A ducted rotor turning at 3,000 rpm needs a smooth nose over its hub. Heights are from the plane of the three blade axes, radii from the mast.

The nose meets a 194 mm fairing at that plane. Blade spindles, 19 mm thick there, pass through the joint every 120 degrees and turn in it. Midway between them, three lugs on the fairing stand up inside the nose to 24 mm, with outer faces at 94 to 95 mm radius, and take 3.5 mm tapping screws at 17 mm height. Swinging weights inside reach 92 mm radius at 33 mm height, 83 mm at 55 mm and 50 mm at 85 mm. It works outdoors, and 48 are needed a year.

The swinging weights settle the shape. They come out almost to the fairing's radius well above the joint, so the flank must rise steeply before it curves in. It follows two arcs and clears the weights by about 1 mm. Above them the nose runs on to 200 mm, about its own width, for a gentle entry. The two arcs meet 134 mm up and are tangent there, which keeps the nose smooth. That fixes the middle point of the upper arc at 38.7 mm radius and 172.7 mm height: a slightly fuller arc, through 40 mm at 176 mm, would meet the lower one in a hollow crease of 8 degrees.

Spinning loads are small: at 30 m/s the rim sees about 1 MPa. A thin shell of PA12 is enough, 1.8 mm at the rim, 1.6 mm at the tip and down to 1.3 mm between. Forty-eight a year do not pay for a mould, so it is printed in nylon powder.

Three half-round notches of 14 mm radius in the rim let the spindles turn. At each lug a small flat, 8 mm across, seats the screw head squarely on the curved wall, round a 3.9 mm hole.

The part in build123d (millimetres):

```python
"""Spinner. z runs up the mast; the plane of the blade axes lies at z = BLADE_H."""

import math
from collections import namedtuple
from build123d import *

SEAT = 25
BLADE_H = 215
SPINNER = [(0, 415), (38.7, 387.7), (66, 349), (89, 283), (97, BLADE_H)]  # two arcs from the tip, tangent where they meet
SPINNER_WALL = 1.5
SPINNER_SCREW = 232
PITCH = {3: 0.5, 4: 0.7, 5: 0.8, 6: 1, 8: 1.25, 10: 1.5, 12: 1.75}
SINK = 13.5
UP = (0, 0, 1)
Bore = namedtuple("Bore", "at along d depth kind", defaults=["through"])  # kind: through, sunk, blind, reamed, tapped (blind) or nut (tapped through)


def sin(angle):
    return math.sin(math.radians(angle))


def cos(angle):
    return math.cos(math.radians(angle))


def polar(r, angle):
    return r * cos(angle), r * sin(angle)


def facing(at, along):
    return Location(Plane(at, z_dir=along))


def rod(d, at, along, length):
    return Solid.make_cylinder(d / 2, length, Plane(at, z_dir=along))


def polygon(points):
    return Face(Wire.make_polygon(points))


def half_section(profile):
    """The face that a table of radius and height gives, ready to revolve about z."""
    return polygon([(r, 0, z) for r, z in profile])


def cut_holes(holes):
    tools = []
    for at, along, d, depth, kind in holes:
        core, deep = (d - PITCH[d], depth + 3 * PITCH[d]) if kind == "tapped" else (d, depth)
        point = [(core / 2, depth)] * (kind == "tapped") + [(core / 2, deep)] * (kind == "tapped") + [(0, deep + 0.3 * core * (kind in ("tapped", "blind")))]
        mouth = [(SINK / 2 + 1, -1), (d / 2, (SINK - d) / 2)] if kind == "sunk" else [(d / 2, -1)]
        tools.append(facing(at, along) * Solid.revolve(half_section([(0, -1), *mouth, (d / 2, depth)] + point), 360, Axis.Z))
    add(tools, mode=Mode.SUBTRACT)


BLADE_ANGLES = (0, 120, 240)


def blade_seat(angle):
    """On the blade's axis at the mast; z runs out along the blade, y up."""
    return Rot(0, 0, angle) * Location(Plane((0, 0, BLADE_H), x_dir=(0, 1, 0), z_dir=(1, 0, 0)))


SPINNER_SCREWS = [((*polar(SPINNER[-1][0] - 0.8, a + 60), SPINNER_SCREW), Vector(polar(1, a + 60))) for a in BLADE_ANGLES]


def spinner_room(inset):
    points = [(r - inset * k, 0, h - inset * (1 - k)) for (r, h), k in zip(SPINNER, (0, 0.5, 0.8, 1, 1))]
    foot = (0, 0, BLADE_H)
    return Face(Wire([Edge.make_three_point_arc(*points[:3]), Edge.make_three_point_arc(*points[2:]), Edge.make_line(points[-1], foot), Edge.make_line(foot, points[0])]))


def spindle_ways():
    return [blade_seat(a) * rod(SEAT + 3, (0, 0, 80), UP, 30) for a in BLADE_ANGLES]


with BuildPart() as piece:
    revolve(spinner_room(0), Axis.Z)
    revolve(spinner_room(SPINNER_WALL * 1.2), Axis.Z, mode=Mode.SUBTRACT)
    add(spindle_ways(), mode=Mode.SUBTRACT)
    add([rod(8, Vector(at), n, 3) for at, n in SPINNER_SCREWS], mode=Mode.SUBTRACT)
    cut_holes([Bore(at, -n, 3.9, 4) for at, n in SPINNER_SCREWS])

result = piece.part
```
